Two inductive switches on a robot's carriage tell its stop circuit that the track is about to end. Each stays on while it faces metal. This part is the metal that they face.

- The left switch must go off 2,435 mm left of the bed's middle, the right one 2,305 mm right of it, with no gap between.
- The switches are 18 mm across and sense steel up to 5 mm away. Their axes run 202 mm above the floor, and their faces pass 15 mm off the side of a steel box beam.
- The beam's side is flat from 97 to 223 mm above the floor.
- Plastic fillers will continue the line at both ends.
- Cutting dust and knocks from boots. Forty a year.

The two trip points fix the length: 2,435 + 2,305 = 4,740 mm, sawn from one bar so that no joint can blink the switch.

I take 40 × 12 mm flat in S235, which an inductive switch senses at its full range and which can be welded to the beam. A thickness of 12 mm leaves a 3 mm gap, well inside the 5 mm range yet wide enough for paint and dust. Past the ends, the beam itself lies 15 mm from the switch, three times its range, so it can't hold the switch on.

The 40 mm height, centred on the switch, covers 182 to 222 mm above the floor. That stays on the beam's flat and leaves 11 mm of steel above and below the switch's face. The bar has no holes.

The part in CadQuery (millimetres):

```python
"""Switch strip, about its own middle, which lies 65 left of the bed's middle and 202 above the floor; x runs right, y up, and z = 0 lies on the beam's side."""

import cadquery as cq


def both(value):
    return (-value, value)


ROBOT_X = -1075  # the J1 axis along the track
TRAVEL = (-1295, 3255)  # until a shock absorber touches its buffer; the controller uses 4400 of it
STRIP_SPAN = (-3025, 2825)
STRIP_H = 40
STRIP_T = 12
FINGER_XS = (-135, 195)
SLOW_STOP = 70
TRIP_XS = [ROBOT_X + x + t - end * SLOW_STOP for x, t, end in zip(FINGER_XS, TRAVEL, both(1))]
STRIPS = {"Left strip end": (STRIP_SPAN[0], TRIP_XS[0]), "Switch strip": TRIP_XS, "Right strip end": (TRIP_XS[1], STRIP_SPAN[1])}


def strip_length(name):
    return STRIPS[name][1] - STRIPS[name][0]


length = strip_length("Switch strip")

result = cq.Workplane("XY").box(length, STRIP_H, STRIP_T, centered=(True, True, False))
```
